Folded propeller blades must stay where the operator puts them, yet swing out freely once the rotor spins. Each blade turns on a sleeve of 7.94 mm between two slippery PTFE washers, 26 mm across. I need something above the upper washer that keeps both pressed on the blade.

The space for it is 1.2 mm high, from the washer up to a flat metal plate whose end is 26 mm wide. These faces are parallel, and the sleeve fixes their distance.

A level blade's weight turns it with about 0.22 N m. Take 0.08 for the friction of PTFE, on two faces. The part shouldn't rub on the sleeve or stick out into the airflow. Heat, rain and spray reach it. Twelve a craft, 3,600 a year.

The friction acts at a mean radius of 8.1 mm, so the press force must be 0.22 / (2 × 0.08 × 0.0081) = 170 N. Rubber gives this without adjustment and makes up for wear of the washers. EPDM stands the weather.

I make it a flat ring, 22 mm outside and 8.2 mm inside. The bore is the washer's, so that the sleeve centres the ring. Its area is 327 mm², so it needs 0.52 MPa.

Sheet of 1.5 mm in a 1.2 mm space is squeezed by 0.3 mm, or 20%. The rubber then needs a modulus of at least 2.6 MPa, which medium-hard EPDM exceeds. The true holding torque has to be tested. A steel-rule die cuts the ring from sheet, so a change of thickness costs nothing in tooling.

Rubber keeps its volume, so at 1.2 mm the ring's area grows by a quarter. With the washer's 26 mm outside, it would bulge over 1 mm past the plate into the airflow. At 22 mm, it reaches about 22 × √1.25 = 24.6 mm when squeezed, which leaves 0.7 mm all round for the bulge of its edge. Where its faces grip, it also closes the 0.13 mm gap to the sleeve, but it doesn't rub there: the sleeve stands still against the plate, and so does the ring, as rubber grips metal with a friction of over 0.3, against 0.08 at the PTFE.

The model, in CadQuery:

```python
"""Blade pad. Squeezed under the hub plate, it presses the washers on the blade, which then stays stowed"""

import cadquery as cq

BLADE_PAD_D = 22                                # squeezed, it spreads to about 24.6, within the plate's 26
WASHER_BORE = 8.2
BLADE_PAD_T = 1.5


pad = (
    cq.Workplane("XY")
    .circle(BLADE_PAD_D / 2)
    .circle(WASHER_BORE / 2)
    .extrude(BLADE_PAD_T)
)

result = pad
```
